- Last gear and output shaft of a model servo, in one; it turns the customer's arm. Keep it light.
- Datum: its lower face, z up; mid-travel points along +x, with stops 100 degrees to each side.
- Pinion: 14 teeth, module 0.4, 20 degrees, shift +0.2, 11.0 mm away toward -x, z 1.25 to 6.85. Above it a 13 mm wheel, to z 8.85.
- Bearings 6 x 10 x 2.5: the lower at z 0 to 2.5, its inner ring on a fixed post; the upper at z 10.1 to 12.6, fitted by hand, with a 6 x 1 O-ring on top.
- Sensor coupler: 7.6 x 3.98 block, corners 1.2, pressed in at z 2.8 to 5.4, long side on x.
- Stop pin 2 x 6 at x 6.1, z 3.3 to 9.3.
- Arm: 25-tooth, 5.9 mm spline, M3 screw; the cover ends at z 14.5.
- 1.08 N·m at stall, 54 N sideways from the arm.
- 20,000 a year.

The centre distance and module give 41 teeth, shifted by -0.2. At stall they carry 1.08 / 0.0082 = 132 N and bend at about 165 MPa over the shared 5.25 mm. That suits 7075-T6, at about a third of steel's weight.

The lower bearing presses into a 9.99 mm seat by its outer ring; a 0.3 mm relief keeps the gear off the inner one. A 14 mm skirt below the teeth is smaller than their root circle, so the hob runs out freely.

Above the teeth a 7 mm shoulder clears the neighbouring wheel and carries the upper bearing's inner ring. The journal is 5.992 mm, so that bearing slides on by hand, and it runs on under the O-ring.

A hob would run out into the journal under the O-ring, so 25 right-angled flutes are milled, 0.3 mm deep. Around the M3 thread 1.15 mm of wall remains; twisting stresses it by about 41 MPa. The coupler's pocket is 3.9 mm wide, a 0.08 mm press.

The model, in FreeCAD:

```python
"""Output gear."""

import math
import FreeCAD as App
import Part
from FreeCAD import Vector

LEAD_IN = 0.3
STAGES = [(0.3, 10, 50, 0.35, 0.9, 0.03),  # from the motor on: module, teeth of pinion and wheel, the pinion's shift and addendum, backlash; this gear is the last wheel
          (0.3, 10, 50, 0.35, 0.9, 0.02), (0.4, 14, 31, 0.2, 1, 0.02), (0.4, 14, 41, 0.2, 1, 0.02)]
PRESSURE_ANGLE = 20
WHEELS = [dict(module=m, count=large, shift=-x, addendum=1, backlash=j) for m, small, large, x, a, j in STAGES]
TOOTH_EDGE = 0.1
OUTPUT_LENGTH = 18.5
SKIRT_D, SKIRT_HEIGHT, OUTPUT_FACE = 14.0, 1.2, 5.3
SHOULDER_D, SHOULDER_TOP = 7.0, 10.1
SPLINE_D, SPLINE_LENGTH, SPLINE_CHAMFER = 5.9, 3.7, 0.45  # the 25T spline of standard servo arms, with an M3 screw
SPLINE_TEETH, FLUTE_DEPTH, FLUTE_RUN_OUT = 25, 0.3, 0.9  # its flutes are right-angled vees that run out to a point
ARM_SCREW, ARM_SCREW_DEPTH, ARM_TAP_DRILL, ARM_DRILL_DEPTH, ARM_SINK = 3, 6.0, 2.5, 7.5, 3.5
BEARING_BORE, BEARING_D, BEARING_WIDTH = 6, 10, 2.5  # MR106
JOURNAL_D = BEARING_BORE - 0.008  # g6: the upper bearing slides on by hand, so no press force passes through the lower one
BEARING_SEAT = BEARING_D - 0.01  # N7: the lower bearing is pressed into the gear by its outer ring
RELIEF_D, RELIEF_DEPTH = 8.8, 0.3  # keeps a shoulder off the inner ring
POCKET_LENGTH, POCKET_WIDTH, POCKET_CORNER, POCKET_DEPTH = 7.6, 3.9, 1.2, 2.6  # holds the sensor coupler
VENT_D, VENT_R, VENT_TOP = 1.5, 3.4, 6.7
STOP_PIN_D, STOP_PIN_LENGTH, STOP_PIN_R, STOP_PIN_OUT = 2, 6, 6.1, 2.8
OUTPUT_TOP = SKIRT_HEIGHT + OUTPUT_FACE
RELIEF_TOP = BEARING_WIDTH + RELIEF_DEPTH
JOURNAL_TOP = SHOULDER_TOP + BEARING_WIDTH + 1.0  # the O-ring seals on it too
ORIGIN, X_AXIS, Z_AXIS = Vector(0, 0, 0), Vector(1, 0, 0), Vector(0, 0, 1)


def tip_diameter(module, count, shift, addendum, **rest):
    return module * (count + 2 * addendum + 2 * shift)


def drill_point(d):
    """Height of a 118 degree drill's cone."""
    return d / 2 / math.tan(math.radians(59))


def half_section(*points):
    """A turned profile from (diameter, z) corners."""
    corners = [Vector(d / 2, 0, z) for d, z in points]
    return Part.Face(Part.makePolygon(corners + corners[:1]))


def drilled(d, depth):
    """What a drill takes out: its full diameter from z = 0 up to depth, and its point below."""
    section = half_section((0, -drill_point(d)), (d, 0), (d, depth), (0, depth))
    return section.revolve(ORIGIN, Z_AXIS, 360)


def tooth_gaps(z, module, count, shift, backlash, **rest):
    """The gaps between involute teeth at height z; a tooth points along +x."""
    angle = math.radians(PRESSURE_ANGLE)
    pitch = module * count / 2
    base, root, top = pitch * math.cos(angle), pitch + (shift - 1.25) * module, pitch + (shift + 1.05) * module
    involute = lambda a: math.tan(a) - a
    half_tooth = (module * (math.pi / 2 + 2 * shift * math.tan(angle)) - backlash) / (2 * pitch) + involute(angle)
    half_gap = lambda r: math.pi / count - half_tooth + involute(math.acos(min(base / r, 1)))
    foot_r = root + 0.2 * module
    start = max(base, foot_r)
    radii = [start + (top - start) * (k / 4) ** 1.5 for k in range(5)]
    edges = []
    for side in (1, -1):
        flank = [Vector(r * math.cos(half_gap(r)), side * r * math.sin(half_gap(r)), z) for r in radii]
        foot = Vector(foot_r * math.cos(half_gap(start)), side * foot_r * math.sin(half_gap(start)), z)
        curve = Part.BSplineCurve()
        curve.interpolate(flank)
        edges.append(Part.makeLine(Vector(top + module, 0, z), flank[-1]))
        edges.append(curve.toShape())
        if foot_r < base:
            edges.append(Part.makeLine(flank[0], foot))
    edges.append(Part.Arc(foot, Vector(root, 0, z), Vector(foot.x, -foot.y, z)).toShape())
    gap = Part.Face(Part.Wire(edges))
    return [gap.rotated(ORIGIN, Z_AXIS, (180 + 360 * k) / count) for k in range(count)]


def spline_flute():
    """One flute of the spline, open toward +x; the origin is its root, where the run-out begins."""
    reach, run_out = FLUTE_DEPTH + 0.05, Vector(FLUTE_DEPTH, 0, -FLUTE_RUN_OUT)
    vee = Part.Face(Part.makePolygon([ORIGIN, Vector(reach, -reach, 0), Vector(reach, reach, 0), ORIGIN]))
    return vee.extrude(Vector(0, 0, SPLINE_LENGTH)).fuse(vee.extrude(run_out * 1.1)).removeSplitter()


tip, top = tip_diameter(**WHEELS[3]), OUTPUT_LENGTH
sink = (ARM_SINK - ARM_SCREW) / 2
gear = half_section(
    (0, RELIEF_TOP), (RELIEF_D, RELIEF_TOP), (RELIEF_D, BEARING_WIDTH), (BEARING_SEAT, BEARING_WIDTH), (BEARING_SEAT, LEAD_IN), (BEARING_SEAT + 2 * LEAD_IN, 0),
    (SKIRT_D, 0), (SKIRT_D, SKIRT_HEIGHT), (tip, SKIRT_HEIGHT), (tip, OUTPUT_TOP - TOOTH_EDGE), (tip - 2 * TOOTH_EDGE, OUTPUT_TOP),
    (SHOULDER_D, OUTPUT_TOP), (SHOULDER_D, SHOULDER_TOP), (JOURNAL_D, SHOULDER_TOP), (JOURNAL_D, JOURNAL_TOP), (SPLINE_D, JOURNAL_TOP + 0.2),
    (SPLINE_D, top - SPLINE_CHAMFER), (SPLINE_D - 2 * SPLINE_CHAMFER, top), (ARM_SINK, top), (ARM_SCREW, top - sink),
    (ARM_SCREW, top - ARM_SCREW_DEPTH), (ARM_TAP_DRILL, top - ARM_SCREW_DEPTH), (ARM_TAP_DRILL, top - ARM_DRILL_DEPTH),
    (0, top - ARM_DRILL_DEPTH - drill_point(ARM_TAP_DRILL))).revolve(ORIGIN, Z_AXIS, 360)
gear = gear.cut([gap.extrude(Vector(0, 0, OUTPUT_FACE)) for gap in tooth_gaps(SKIRT_HEIGHT, **WHEELS[3])])
flute = spline_flute().translated(Vector(SPLINE_D / 2 - FLUTE_DEPTH, 0, top - SPLINE_LENGTH))
gear = gear.cut([flute.rotated(ORIGIN, Z_AXIS, 360 * k / SPLINE_TEETH) for k in range(SPLINE_TEETH)])
# Pocket for the sensor coupler
pocket = Part.makeBox(POCKET_LENGTH, POCKET_WIDTH, POCKET_DEPTH, Vector(-POCKET_LENGTH / 2, -POCKET_WIDTH / 2, RELIEF_TOP))
pocket = pocket.makeFillet(POCKET_CORNER, [e for e in pocket.Edges if e.BoundBox.ZLength > POCKET_DEPTH / 2])
gear = gear.cut(pocket)
# Vent, drilled from below until its point breaks out at the foot of the shoulder
vent = drilled(VENT_D, VENT_TOP).rotated(ORIGIN, X_AXIS, 180)
gear = gear.cut(vent.translated(Vector(0, -VENT_R, VENT_TOP)))
# Hole for the grooved stop pin
pin_hole = drilled(STOP_PIN_D, STOP_PIN_LENGTH)
gear = gear.cut(pin_hole.translated(Vector(STOP_PIN_R, 0, OUTPUT_TOP + STOP_PIN_OUT - STOP_PIN_LENGTH)))

result = gear.removeSplitter()
Part.show(result)
```
